The electronics bay of our microscope has a hinged, vented door of 1.5 mm steel sheet. A flat stay, 3 mm thick and 16 mm wide, stops it at 120° when someone swings it open. Please design the piece that ties the stay's pivot to the door.

Measure from the door's inner face and top edge. The pivot is upright, 18.5 mm in from the face, and the stay's underside runs 39 mm below the top edge. The pivot is a shoulder screw with an M5 thread 6 mm long, entered from above; its head is 11 mm across and ends 6.7 mm above the stay's underside. The door's vent holes reach up to 49 mm below the top edge, with plain sheet above them. A frame rail stands 20.5 mm inside the shut door, its underside 25 mm below the top edge. The load is the jerk of a door opened by hand. We build 60 a year.

An angle of 3 mm DC01 sheet, laser cut and folded once, joins a level stay to an upright door. It is spot welded on and painted with the door, so no screw heads show outside.

- **Thickness:** the pivot screws straight into the level leg. M5 has a pitch of 0.8 mm, so 3 mm holds nearly four turns; 1.5 mm sheet like the door's would hold fewer than two.
- **Flange upward:** the leg's underside is 42 mm below the door's top edge, 7 mm above the vents. Folded up, the flange lies wholly on plain sheet. Folded down, it would cover the holes and have little to weld to.
- **Weld area:** the piece is 36 mm wide, and above the bend 19 mm of the flange lies flat on the door.
- **Leg:** it reaches 9 mm past the pivot, so the 11 mm screw head is backed all round. It passes 14 mm under the frame rail, and the head rises only 6.7 mm into that gap.

CAD program (build123d, mm):

```python
"""Stay bracket. The origin lies on the pivot's axis, level with the stay's underside. Y runs toward the door, whose inner face is at 18.5, and Z runs up to its top edge at 39."""

from build123d import *

ADD = Mode.ADD
CUT = Mode.SUBTRACT
FLOOR = Location()
PANEL_T = 1.5
CONSOLE_Y = 460
DECK_Z = (805, 830)
CAGE = 40
CAGE_Z = DECK_Z[0] - CAGE
DOOR_STAY_T = 3
SHOULDER_L = 4
STAY_PIVOT = Vector(170, 440, CAGE_Z - SHOULDER_L - 10)


def disc(d, low, high, mode=ADD, place=FLOOR):
    with Locations(place * Pos(0, 0, (low + high) / 2)):
        Cylinder(d / 2, high - low, mode=mode)


def outline(points, plane):
    """A sketch through points (u, v) or (u, v, corner radius)."""
    with BuildSketch(plane, mode=Mode.PRIVATE) as sketch:
        with BuildLine():
            Polyline(*(p[:2] for p in points), close=True)
        make_face()
        for u, v, r in (p for p in points if len(p) > 2 and p[2]):
            fillet(sketch.vertices().sort_by_distance((u, v, 0))[0], r)
    return sketch.sketch


def prism(axis, points, low, high, mode=ADD):
    """An extrusion along an axis; points are (y, z) for X, (x, z) for Y and (x, y) for Z."""
    plane = {"X": Plane.YZ.offset(low), "Y": Plane.XZ.offset(-high), "Z": Plane.XY.offset(low)}[axis]
    extrude(outline(points, plane), amount=high - low, dir=plane.z_dir, mode=mode)


def folded(axis, line, t, low, high, r=None, mode=ADD):
    """Sheet of thickness t to the left of a line of points, bent at each with the inside radius r."""
    line, sides = [Vector(*p) for p in line], ([], [])
    ways = [(b - a).normalized() for a, b in zip(line, line[1:])]
    for p, a, b in zip(line, [ways[0], *ways], [*ways, ways[-1]]):
        q, turn, inside = p + Vector(-a.Y - b.Y, a.X + b.X) * (t / (1 + a.dot(b))), a.cross(b).Z, r or t
        sides[0].append((p.X, p.Y, 0 if abs(turn) < 1e-9 else inside + t * (turn > 0)))
        sides[1].append((q.X, q.Y, 0 if abs(turn) < 1e-9 else inside + t * (turn < 0)))
    prism(axis, sides[0] + sides[1][::-1], low, high, mode)


back = CONSOLE_Y - PANEL_T - STAY_PIVOT.Y
with BuildPart() as bracket:
    folded("X", [(-9, -DOOR_STAY_T), (back, -DOOR_STAY_T), (back, 22)], DOOR_STAY_T, -18, 18)
    disc(5, -DOOR_STAY_T, 0, CUT)  # M5

result = bracket.part
```
